- Carries liquid refrigerant from a tee to the expansion valve of a condensing coil, at 25 bar at most.
- Datum: the stop in the tee's upper socket; x to the right, y to the rear, z up.
- The tee's socket faces up. The valve's stop is at (-917, -118, 456), and its socket faces the rear. Both take 8 mm tube, 10 mm deep, and are brazed.
- Rear posts stand at x = -757 and 23, with their inner faces at y = 72. Clips can be fixed to them.
- Vessels with a gauge fill the space in front of y = -37, up to z = 371.
- The tube must not chafe or hang loose.
- One per machine, 20 machines a year.

The sockets ask for 8 mm tube that can be brazed, so this is copper, 8 x 1 mm. At 25 bar its wall sees less than 10 N/mm².

It goes straight up from the tee by 456 mm, 917 mm to the left, and 118 mm forward into the valve. The whole long run stays in the tee's own plane, behind the vessels, higher than their lids, and 68 mm clear of the posts' faces.

That takes only two bends, both of 16 mm radius, and about 1,480 mm of tube in one piece, with no joint between the ends. Each leg is straight and parallel to an axis, so clips can hold the upright leg and the long one from the posts.

The model, in build123d:

```python
"""Main liquid line."""

from build123d import *

LEFT, RIGHT, FRONT, BACK, DOWN, UP = (-1, 0, 0), (1, 0, 0), (0, -1, 0), (0, 1, 0), (0, 0, -1), (0, 0, 1)
BOTH = (-1, 1)
SEAL_T = 1.5
DEPTH = 800
RAIL = 40
POST_L = 1170
FOOT_H = 20
SILL_Z = FOOT_H + RAIL
HEAD_Z = SILL_Z + POST_L
FRAME_TOP = HEAD_Z + RAIL
TRAY_T = 1.5
BEARER_H = 60
TRAY_Z = SILL_Z + TRAY_T
SHELF_Z = 600
COLD_SHELF = (1510, 517)
TOP_T = 1.5
TOP_Z = FRAME_TOP + TOP_T
TANK_X = 755
TANK_Y = 240
TANK_T, TANK_L, TANK_W = 2, 800, 300
SUMP_Z = 250
RADIATING_T = 2.5
END_X, SIDE_Y = TANK_L / 2 + TANK_T, TANK_W / 2 + TANK_T
TROUGH_W = 40
TROUGH_Z = 780
TROUGH_FALL = 0.5
UPPER_X, UPPER_Y = END_X + TROUGH_W, SIDE_Y + TROUGH_W
COIL_PITCH = 24
COIL_TURNS = 4
COIL_OFF = 20
VAPOUR_Z, FREEBOARD_COIL_Z = 860, 1020
COIL_X, COIL_Y = UPPER_X - TANK_T - COIL_OFF, UPPER_Y - TANK_T - COIL_OFF
COIL_RISE = (COIL_TURNS - 1) * COIL_PITCH
TAIL_Y = 250
RINSE_COIL_Y, RINSE_COIL_Z, RINSE_COIL_L, RINSE_TAIL_X = 134, (330, 430), 350, 440
BOSS_H = 20
DRAIN_STUB = 3
SUCTION_AT, FILTERED_AT = (-32, 275), (-115, 500)
LIQUID_D = 8
THIN_WALL = 1
VALVE_L = 55
STRAINER_L = 65
FITTING_SEAT = 18
ELBOW_H = 22
ELBOW_SEAT = 24
SLEEVE_STOP = 2
SOLDER_ELBOW = 15
EXPANSION_L = 50
TEE_L = 30
TEE_BRANCH = 10
TEE_SEAT = 10
SOLENOID_L = 60
SUCTION_TEE_SEAT = 15
LIQUID_TEE_SEAT = 10
NIPPLE_L = 40
CLIP_REACH = 72
DRAIN_Y = -90
DRAIN_Z = 135
SUMP_DRAIN_Y = 110
BOIL_DRAIN_X, WATER_DRAIN_X, SEPARATOR_DRAIN_X, RINSE_DRAIN_X, RECEIVER_DRAIN_X = DRAIN_X = range(-200, 121, 80)
VESSEL_L, VESSEL_W, VESSEL_H, VESSEL_Y = 200, 120, 260, 300
SEPARATOR_X, SEPARATOR_Z, RECEIVER_X, RECEIVER_Z = -120, 520, 160, 440
TROUGH_OUTLET = (-COIL_X, COIL_Y)
VENT_X, VENT_Z, VENT_DROP, VENT_SPAN = (SEPARATOR_X + RECEIVER_X) / 2, (925, 955), 20, 60
CONDENSATE_Z = 640
RETURN_Z = 630
RINSE_INLET_Z = 590
TRAP_Z = 500
COOLER_X, COOLER_Z, COOLER_SPAN, COOLER_TURNS, COOLER_TAIL = -146, 570, (106, 90), 3, 30
VESSEL_DRAIN_Y = 280
SPRAY_OUTLET = (200, 325)
RETURN_X = RECEIVER_X + VESSEL_L / 2 + BOSS_H + VALVE_L + ELBOW_H
PUMP_Z = 180
PUMP_OUTLET = (35, 62)
FILTER_PUMP = (1475, TANK_Y + SUCTION_AT[0], PUMP_Z)
SPRAY_PUMP = (TANK_X + SPRAY_OUTLET[0], 660, PUMP_Z)
BYPASS_AT = (SPRAY_OUTLET[0] + PUMP_OUTLET[0], 660)
BYPASS_Y = 725
FILTER = (1365, TANK_Y + FILTERED_AT[0], FILTERED_AT[1])
FILTER_HEAD_L = 100
MAIN_UNIT, COLD_UNIT = (450, 396, 400, 300, 190), (420, 300, 260, 200, 150)
PAD_H = 12
SERVICE_AT = (25, 70)
SUCTION_PORT_Z = 100
LIQUID_PORT_Z = 55
HOT_GAS_STUB = (-43, -30, 128)
MAIN_GAS_STUB = (-18, -58, 156)
MAIN_UNIT_AT = (*COLD_SHELF, TRAY_Z + BEARER_H + PAD_H)
COLD_UNIT_AT = (COLD_SHELF[0] + (MAIN_UNIT[0] - COLD_UNIT[0]) / 2, COLD_SHELF[1], SHELF_Z + PAD_H)
GUN = (1288, 235, 1540)
LANCE_L = 590
HOSE_SOCKET = (1229, 265)
HOSE_SOCKET_DROP = 14
HOLSTER_CAP_T = 4
HOLSTER_SPOUT = 20
HOLSTER_Z = GUN[2] - LANCE_L
HOLSTER_DRAIN_AT = (GUN[1] - TANK_Y, 885)
HOLSTER_DRAIN_L = 50
HOSE_CUFF = 15


def corners(length, width):
    return [(i * length / 2, j * width / 2) for j in BOTH for i in BOTH]


def bent(points, d, wall=0, radius=None, bare=None):
    """Tube or rod bent through the corner points, at two diameters' radius unless given. It stops short of its ends by the two lengths of bare."""
    with BuildLine(mode=Mode.PRIVATE) as line:
        FilletPolyline(*points, radius=radius or 2 * d)
    path, first = line.wire(), Plane(points[0], z_dir=Vector(points[1]) - Vector(points[0]))
    if bare:
        path = path.trim(bare[0] / path.length, 1 - bare[1] / path.length)
        first = Plane(path @ 0, z_dir=path % 0)
    with BuildSketch(first, mode=Mode.PRIVATE) as section:
        Circle(d / 2)
        if wall:
            Circle(d / 2 - wall, mode=Mode.SUBTRACT)
    sweep(section.sketch, path)


def service_port(size, z):
    return (SERVICE_AT[0] - size[0] / 2, SERVICE_AT[1], z)


def tank(x, y, z):
    return (TANK_X + x, TANK_Y + y, z)


def moved(point, way, distance):
    return tuple(Vector(point) + Vector(way) * distance)


def drain_run(x, y, z):
    return [tank(x, y, z), tank(x, y, DRAIN_Z), tank(x, DRAIN_Y + DRAIN_STUB, DRAIN_Z)]


def loop_run(start, end, axis, reach):
    """Both ends point the same way along an axis, and the back of the loop lies at reach."""
    return [start, *(tuple(reach if k == axis else v for k, v in enumerate(p)) for p in (start, end)), end]


def vent_run(side, floor, z):
    """From under a vessel's lid, up between the two vessels, into the freeboard over the vapour line."""
    y, top = VESSEL_Y + side * VENT_SPAN / 2, floor + VESSEL_H - VENT_DROP
    return [tank(VENT_X + side * OVERFLOW_L / 2, y, top), tank(VENT_X, y, top), tank(VENT_X, y, z), tank(VENT_X, UPPER_Y, z)]


def cooler_run():
    """Round the separator's inlet side, from the top down; it falls one pitch along each rear run."""
    (left, front), (right, _), (_, rear), _ = ((COOLER_X + x, VESSEL_Y + y) for x, y in corners(*COOLER_SPAN))
    levels, tail = [COOLER_Z + k * COIL_PITCH for k in reversed(range(COOLER_TURNS))], VESSEL_Y + VESSEL_W / 2 + COOLER_TAIL
    turns = [tank(x, y, z) for z in levels for x, y in ((right, rear), (right, front), (left, front), (left, rear))]
    return [tank(right, tail, levels[0]), *turns[1:-1], tank(left, tail, levels[-1])]


MAIN_SUCTION, MAIN_LIQUID = (moved(MAIN_UNIT_AT, service_port(MAIN_UNIT, z), 1) for z in (SUCTION_PORT_Z, LIQUID_PORT_Z))
COLD_SUCTION, COLD_LIQUID = (moved(COLD_UNIT_AT, service_port(COLD_UNIT, z), 1) for z in (SUCTION_PORT_Z, LIQUID_PORT_Z))
COIL_INLET = [tank(-COIL_X, TAIL_Y, z + COIL_RISE / 2) for z in (VAPOUR_Z, FREEBOARD_COIL_Z)]
COIL_OUTLET = [tank(COIL_X, TAIL_Y, z - COIL_RISE / 2) for z in (VAPOUR_Z, FREEBOARD_COIL_Z)]
RINSE_TAILS = [tank(RINSE_TAIL_X, RINSE_COIL_Y, z) for z in RINSE_COIL_Z]
COOLER_TAILS = [cooler_run()[k] for k in (0, -1)]
EXPANSION_AT = [moved(p, BACK, TEE_L) for p in COIL_INLET]
MAIN_FEED, COLD_FEED = (moved(p, BACK, EXPANSION_L) for p in EXPANSION_AT)
MAIN_RETURN, COLD_RETURN, COOLER_FEED, COOLER_RETURN = (moved(p, BACK, SLEEVE_STOP) for p in COIL_OUTLET + COOLER_TAILS)
RINSE_RETURN, RINSE_FEED = (moved(p, (1, 1, 0), SOLDER_ELBOW) for p in RINSE_TAILS)
LINK_Y, SUCTION_Y, SUCTION_TEE_Y, MAIN_LIQUID_X, DEFROST_Z, CAPACITY_Z = 695, 650, 555, 1252, 1120, 960
LIQUID_Y = DEPTH - RAIL - CLIP_REACH
DEFROST_VALVE, DEFROST_INLET, HOT_GAS = (1310, LIQUID_Y, DEFROST_Z), moved(COIL_INLET[1], (0, TEE_BRANCH, TEE_SEAT), 1), moved(COLD_UNIT_AT, HOT_GAS_STUB, 1)
REGULATOR, CAPACITY_INLET, MAIN_GAS = (1320, LIQUID_Y, 490), moved(COIL_INLET[0], (0, TEE_BRANCH, TEE_SEAT), 1), moved(MAIN_UNIT_AT, MAIN_GAS_STUB, 1)
RINSE_EXPANSION = moved(RINSE_FEED, BACK, NIPPLE_L)
RINSE_VALVE = moved(RINSE_EXPANSION, BACK, EXPANSION_L + NIPPLE_L + SOLENOID_L)
LIQUID_TEE, SUCTION_TEE = (MAIN_LIQUID_X, LIQUID_Y, RINSE_FEED[2]), (RINSE_RETURN[0], SUCTION_TEE_Y, RINSE_RETURN[2])
TROUGH = Pos(tank(0, 0, TROUGH_Z)) * Rot(-TROUGH_FALL, -TROUGH_FALL, 0)
OUTLET_Z = round((TROUGH * Pos(*TROUGH_OUTLET, -TANK_T / 2)).position.Z)
SUCTION_PORT, FILTERED_PORT = (tank(END_X + BOSS_H, *p) for p in (SUCTION_AT, FILTERED_AT))
SPRAY_PORT = tank(*SPRAY_OUTLET, RECEIVER_Z - TANK_T - BOSS_H)
BYPASS_PORT = tank(BYPASS_AT[0], VESSEL_Y + VESSEL_W / 2 + BOSS_H + SEAL_T, BYPASS_AT[1])
FILTER_PUMP_OUTLET, SPRAY_PUMP_OUTLET = ((x + PUMP_OUTLET[0], y, z + PUMP_OUTLET[1]) for x, y, z in (FILTER_PUMP, SPRAY_PUMP))
FILTER_OUTLET, FILTER_INLET = (moved(FILTER, way, FILTER_HEAD_L / 2) for way in (LEFT, RIGHT))
HOSE_PORT = (*HOSE_SOCKET, TOP_Z - HOSE_SOCKET_DROP - SEAL_T)
SUCTION_DROP_X, RISER_Y, RISER_Z, RISER_ARCH_Z = 1320, 495, 380, 420
OVERFLOW_L = RECEIVER_X - SEPARATOR_X - VESSEL_L
RUN = {
    "boil drain": drain_run(BOIL_DRAIN_X, SUMP_DRAIN_Y, SUMP_Z - TANK_T),
    "rinse drain": drain_run(RINSE_DRAIN_X, SUMP_DRAIN_Y, SUMP_Z - RADIATING_T),
    "water drain": drain_run(WATER_DRAIN_X, VESSEL_DRAIN_Y, SEPARATOR_Z - TANK_T),
    "separator drain": drain_run(SEPARATOR_DRAIN_X, VESSEL_DRAIN_Y, SEPARATOR_Z - TANK_T),
    "receiver drain": drain_run(RECEIVER_DRAIN_X, VESSEL_DRAIN_Y, RECEIVER_Z - TANK_T),
    "condensate": [tank(*TROUGH_OUTLET, OUTLET_Z), tank(*TROUGH_OUTLET, CONDENSATE_Z), tank(TROUGH_OUTLET[0], VESSEL_Y, CONDENSATE_Z), tank(SEPARATOR_X - VESSEL_L / 2, VESSEL_Y, CONDENSATE_Z)],
    "separator vent": vent_run(-1, SEPARATOR_Z, VENT_Z[0]),
    "receiver vent": vent_run(1, RECEIVER_Z, VENT_Z[1]),
    "trap": loop_run(tank(RETURN_X, VESSEL_Y, RETURN_Z - ELBOW_SEAT), tank(RETURN_X, SIDE_Y + BOSS_H + ELBOW_H, RINSE_INLET_Z - ELBOW_SEAT), 2, TRAP_Z),
    "spray suction": loop_run(moved(SPRAY_PORT, (-ELBOW_SEAT, 0, -ELBOW_H), 1), moved(SPRAY_PUMP, LEFT, FITTING_SEAT), 0, SPRAY_PUMP[0] - 95),
    "bypass": loop_run(moved(SPRAY_PUMP_OUTLET, (0, FITTING_SEAT, ELBOW_H), 1), moved(BYPASS_PORT, BACK, FITTING_SEAT), 1, BYPASS_Y),
    "riser": [moved(SPRAY_PUMP_OUTLET, UP, ELBOW_H + FITTING_SEAT), (*SPRAY_PUMP_OUTLET[:2], RISER_ARCH_Z), (HOSE_SOCKET[0], RISER_Y, RISER_Z), (*HOSE_SOCKET, RISER_Z), moved(HOSE_PORT, DOWN, FITTING_SEAT)],
    "filter suction": loop_run(moved(SUCTION_PORT, RIGHT, VALVE_L + FITTING_SEAT), moved(FILTER_PUMP, LEFT, STRAINER_L + FITTING_SEAT), 0, SUCTION_DROP_X),
    "filter feed": loop_run(moved(FILTER_PUMP_OUTLET, (ELBOW_SEAT, 0, ELBOW_H), 1), moved(FILTER_INLET, RIGHT, FITTING_SEAT), 0, FILTER_PUMP_OUTLET[0] + 95),
    "rinse coil": loop_run(*RINSE_TAILS, 0, RINSE_TAILS[0][0] - RINSE_COIL_L),
    "separator coil": cooler_run(),
    "coil link": loop_run(MAIN_RETURN, COOLER_FEED, 1, LINK_Y),
    "separator suction": [COOLER_RETURN, (COOLER_RETURN[0], LINK_Y, COOLER_RETURN[2]), *((COOLER_RETURN[0], y, SUCTION_TEE[2]) for y in (LINK_Y, SUCTION_TEE_Y)), moved(SUCTION_TEE, LEFT, SUCTION_TEE_SEAT)],
    "rinse suction": [RINSE_RETURN, moved(SUCTION_TEE, FRONT, SUCTION_TEE_SEAT)],
    "main suction": loop_run(moved(SUCTION_TEE, BACK, SUCTION_TEE_SEAT), MAIN_SUCTION, 1, SUCTION_Y),
    "freeboard suction": loop_run(COLD_RETURN, COLD_SUCTION, 1, SUCTION_Y),
    "liquid feed": [MAIN_LIQUID, (MAIN_LIQUID[0], LIQUID_Y, MAIN_LIQUID[2]), (MAIN_LIQUID_X, LIQUID_Y, MAIN_LIQUID[2]), moved(LIQUID_TEE, DOWN, LIQUID_TEE_SEAT)],
    "main liquid": [moved(LIQUID_TEE, UP, LIQUID_TEE_SEAT), (MAIN_LIQUID_X, LIQUID_Y, MAIN_FEED[2]), (MAIN_FEED[0], LIQUID_Y, MAIN_FEED[2]), MAIN_FEED],
    "rinse liquid": [moved(LIQUID_TEE, LEFT, LIQUID_TEE_SEAT), (RINSE_VALVE[0], *LIQUID_TEE[1:]), RINSE_VALVE],
    "regulator": [MAIN_GAS, *((x, y, REGULATOR[2] - NIPPLE_L) for x, y, _ in (MAIN_GAS, REGULATOR)), REGULATOR],
    "capacity": [moved(REGULATOR, UP, SOLENOID_L), (*REGULATOR[:2], CAPACITY_Z), (CAPACITY_INLET[0], LIQUID_Y, CAPACITY_Z), (*CAPACITY_INLET[:2], CAPACITY_Z), CAPACITY_INLET],
    "holster": [(*GUN[:2], HOLSTER_Z - HOLSTER_CAP_T - HOLSTER_SPOUT + HOSE_CUFF), (*GUN[:2], HOLSTER_DRAIN_AT[1]), tank(UPPER_X + HOLSTER_DRAIN_L - HOSE_CUFF, *HOLSTER_DRAIN_AT)],
    "freeboard liquid": [COLD_LIQUID, (COLD_LIQUID[0], LIQUID_Y, COLD_LIQUID[2]), (COLD_LIQUID[0], LIQUID_Y, COLD_FEED[2]), (COLD_FEED[0], LIQUID_Y, COLD_FEED[2]), COLD_FEED],
    "defrost": [DEFROST_INLET, (*DEFROST_INLET[:2], DEFROST_Z), (DEFROST_INLET[0], LIQUID_Y, DEFROST_Z), DEFROST_VALVE],
    "hot gas": [HOT_GAS, (*HOT_GAS[:2], DEFROST_Z), (HOT_GAS[0], LIQUID_Y, DEFROST_Z), moved(DEFROST_VALVE, RIGHT, SOLENOID_L)],
}


def pipe_corners(name):
    return [moved(p, RUN[name][0], -1) for p in RUN[name]]


name = "main liquid"
d = LIQUID_D
wall = THIN_WALL
radius = None

with BuildPart() as tube:
    bent(pipe_corners(name), d, wall, radius)

result = tube.part
```
